In a robot's wrist, a hollow stub must carry one side of a swinging fork while a drive shaft turns inside it at up to 4,840 rpm. It is screwed to a hub face with a 50 mm bore, 34 mm deep, and four M5 threads on a 61 mm circle at 45°. Outward from that face, a 70 mm lip seal runs at 4 to 11 mm and the fork's 75 × 95 × 10 mm bearing sits at 12 to 22 mm, loaded with up to 4 kN across the axis. The shaft, 18 mm thick, runs in two 15 × 32 × 9 mm bearings, one from 26 to 17 mm inside the face and one from 13 to 22 mm outside it. Beyond the stub lies a gear room, where gears turn across its end from 26 mm outside the face; 1,500 stubs a year.

Five fits on one axis make this a turned part: C45, with the pilot, the seal track and all bearing seats ground.

A 49.98 mm pilot goes 26 mm into the hub and takes the 4 kN, so the four M5 screws only hold the stub against its shoulder. Outside follow the 70 mm seal track, 12 mm long, and the 75.02 mm bearing seat, a light press. An 80 mm collar, 2 mm thick, keeps the fork bearing's inner ring from working outward.

Each end has a 32 mm seat for a shaft bearing. Between them the bore narrows to 27 mm: that forms both shoulders and leaves 4.5 mm round the shaft. The screws pass between these seats and the outside, with their heads sunk 8 mm into the outer end, so nothing stands out into the gear room.

At the hub's end the track has a smooth 20° lead-in from 70 down to 67.5 mm. The stub enters the lip pilot first, and the free lip is only about 68.6 mm wide: the 0.5 mm lead-in of the other edges would leave the track's edge at 69 mm, which can cut the lip or fold it over. The long one takes up 3.4 mm of the track, so it ends short of the seal, and it stays 0.5 mm clear of the screw holes.

The part in CadQuery (millimetres):

```python
"""Wrist trunnion; z = 0 is the pilot's inner end, 26 mm inside the hub's face, and +z points outward."""

import math
import cadquery as cq

PRESS = 0.02
SLIP = 0.02
EDGE = 0.5  # lead-in of turned edges
CLEAR = {3: 3.4, 4: 4.5, 5: 5.5, 6: 6.6, 8: 9, 10: 11, 12: 13.5, 16: 17.5, 20: 22}
COUNTERBORE = {4: 8, 5: 10, 6: 11, 8: 15, 10: 18, 12: 20, 16: 26}

B_6002 = (15, 32, 9)  # bore, outside, width
B_6815 = (75, 95, 10)
FORK_SEAL = (70, 90, 7)
SEAL_LEAD_D, SEAL_LEAD_ANGLE = 67.5, 20  # the track's hub end enters the free lip, about 68.6 wide, and spreads it gently; smooth, without burrs

# radii of the steps
pilot = (50 - SLIP) / 2
track = FORK_SEAL[0] / 2
seat = (B_6815[0] + PRESS) / 2
flange = 80 / 2
pocket = B_6002[1] / 2
bore = 27 / 2

# heights of the shoulders
face = 26
track_end = face + 12
seat_end = track_end + B_6815[2]
top = seat_end + 2
bore_start = 9.1
bore_end = bore_start + 29.8

lead = (track - SEAL_LEAD_D / 2) / math.tan(math.radians(SEAL_LEAD_ANGLE))

# The half section, up its outside and down its bore
outside = [
    (pilot - EDGE, 0),
    (pilot, EDGE),
    (pilot, face),
    (SEAL_LEAD_D / 2, face),
    (track, face + lead),
    (track, track_end),
    (seat - EDGE, track_end),
    (seat, track_end + EDGE),
    (seat, seat_end),
    (flange - EDGE, seat_end),
    (flange, seat_end + EDGE),
    (flange, top - EDGE),
    (flange - EDGE, top),
]
inside = [
    (pocket + EDGE, top),
    (pocket, top - EDGE),
    (pocket, bore_end),
    (bore + EDGE, bore_end),
    (bore, bore_end - EDGE),
    (bore, bore_start + EDGE),
    (bore + EDGE, bore_start),
    (pocket, bore_start),
    (pocket, EDGE),
    (pocket + EDGE, 0),
]
body = cq.Workplane("XZ").polyline(outside + inside).close().revolve(360, (0, 0, 0), (0, 1, 0))

# Counterbored screw holes
result = (
    body.faces(">Z")
    .workplane(origin=(0, 0, top))
    .polarArray(30.5, 45, 360, 4)
    .cboreHole(CLEAR[5], COUNTERBORE[5], 8)
)
```
